On a robot arm the forearm hangs beside the elbow joint. This part connects the two, on the outer side of the arm. The datum is the elbow's axis, on the joint's output face.

- Output: 64 mm across, with a 30 mm centring rim that stands 3 mm proud, eight M3 threads on a 54 mm circle and a 3 mm dowel.
- Elbow housing: 92 mm across, round the same axis. Its rim ends 0.5 mm behind the output face, and the part turns past it.
- Forearm: a flat round boss, 74 mm across, in the same plane. Its centre is 90 mm along the arm and 20 mm to one side. On a 60 mm circle it has six M4 threads and, opposite each other, two 4 mm dowels.
- A lead passes out of the elbow's centre and into the middle of the boss.
- A plastic cover, at most 17 mm high, hides the part and is screwed to it between the two centres.
- The arm can load the part with 70 N m, in its plane or square to it.
- Right and left arms should share one part: 200 a year.

Both faces lie in one plane, so a flat plate does the job. Its outline is laser cut from 6061-T6, and the bores and fitted holes are then milled.

The load square to the plate decides the thickness. Midway, where the two M3 threads for the cover weaken it, about 72 mm of width remain. At 8 mm thick, 70 N m gives 70,000 / (72 × 8² / 6) = 91 MPa, well under the alloy's yield. At 5 mm it would be 233 MPa, close to yield.

The outline wraps a 43.5 mm radius round the elbow and 34.5 mm round the boss. That is 2.5 mm inside the edges of housing and boss, which leaves room for the cover's wall.

A 30 mm bore centres the plate on the output and lets the lead out. A 44 mm bore lets it into the forearm. Round holes without counterbores keep the part simple, and the same plate fits both arms.

The model, in FreeCAD:

```python
"""Elbow plate."""

import math
import FreeCAD as App
import Part
from FreeCAD import Vector

SHELL = 2.5  # wall of the plastic covers
CLEARANCE = {3: 3.4, 4: 4.5}
ELBOW_OFFSET = 20
OUTPUT_CIRCLE, OUTPUT_SCREWS = 54, 8  # the arm's joint drives, by size; the elbow has size 17
PILOT = 30
ELBOW_DRUM = 92
ELBOW_PLATE = 8  # this plate has no counterbores, so the output screws clamp all 8
ELBOW_WAY = 44
BOSS = 74
BOSS_Z = -90
BOSS_CIRCLE = 60


def polar(radius, degrees):
    return Vector(radius * math.cos(math.radians(degrees)), radius * math.sin(math.radians(degrees)), 0)


def ring(circle, count, first=0):
    """Places on a bolt circle."""
    return [polar(circle / 2, first + 360 * k / count) for k in range(count)]


def holes(places, d):
    """Like holes, each going through the plate."""
    return [Part.makeCylinder(d / 2, ELBOW_PLATE + 2, place - Vector(0, 0, 1)) for place in places]


BOSS_AT = Vector(ELBOW_OFFSET, BOSS_Z, 0)
BOSS_REACH, BOSS_LEAN = math.hypot(ELBOW_OFFSET, BOSS_Z), math.degrees(math.atan2(ELBOW_OFFSET, -BOSS_Z))
BOSS_SCREWS, BOSS_DOWELS = (0, 45, 135, 180, 225, 315), (90, 270)
ELBOW_COVER_SCREWS = [Vector(side * 26, -BOSS_REACH / 2 + 2, 0) for side in (1, -1)]


def boss_places(angles):
    return [BOSS_AT + polar(BOSS_CIRCLE / 2, angle) for angle in angles]


def elbow_plate_outline():
    """Two arcs, round the drum and round the boss, and the lines that touch both."""
    drum, boss = ELBOW_DRUM / 2 - SHELL, BOSS / 2 - SHELL
    towards = BOSS_LEAN - 90  # direction from the drum to the boss
    spread = math.degrees(math.acos((drum - boss) / BOSS_REACH))
    drum_right, drum_left = polar(drum, towards + spread), polar(drum, towards - spread)
    boss_right, boss_left = BOSS_AT + polar(boss, towards + spread), BOSS_AT + polar(boss, towards - spread)
    edges = [
        Part.Arc(drum_right, polar(drum, towards + 180), drum_left).toShape(),
        Part.LineSegment(drum_left, boss_left).toShape(),
        Part.Arc(boss_left, BOSS_AT + polar(boss, towards), boss_right).toShape(),
        Part.LineSegment(boss_right, drum_right).toShape(),
    ]
    return Part.Face(Part.Wire(edges))


def elbow_plate_holes():
    lean = App.Rotation(Vector(0, 0, 1), BOSS_LEAN)
    return [
        # What a link needs to be driven by a cartridge
        *holes(ring(OUTPUT_CIRCLE, OUTPUT_SCREWS, 180 / OUTPUT_SCREWS), CLEARANCE[3]),
        *holes(ring(OUTPUT_CIRCLE, 1), 3.02),  # reamed
        *holes(boss_places(BOSS_SCREWS), CLEARANCE[4]),
        *holes(boss_places(BOSS_DOWELS), 4.02),  # reamed
        *holes([lean.multVec(at) for at in ELBOW_COVER_SCREWS], 3),  # tapped through
    ]


plate = elbow_plate_outline().extrude(Vector(0, 0, ELBOW_PLATE))
result = plate.cut([
    *holes([Vector(0, 0, 0)], PILOT),
    *holes([BOSS_AT], ELBOW_WAY),  # way for the cable
    *elbow_plate_holes(),
])
Part.show(result)
```
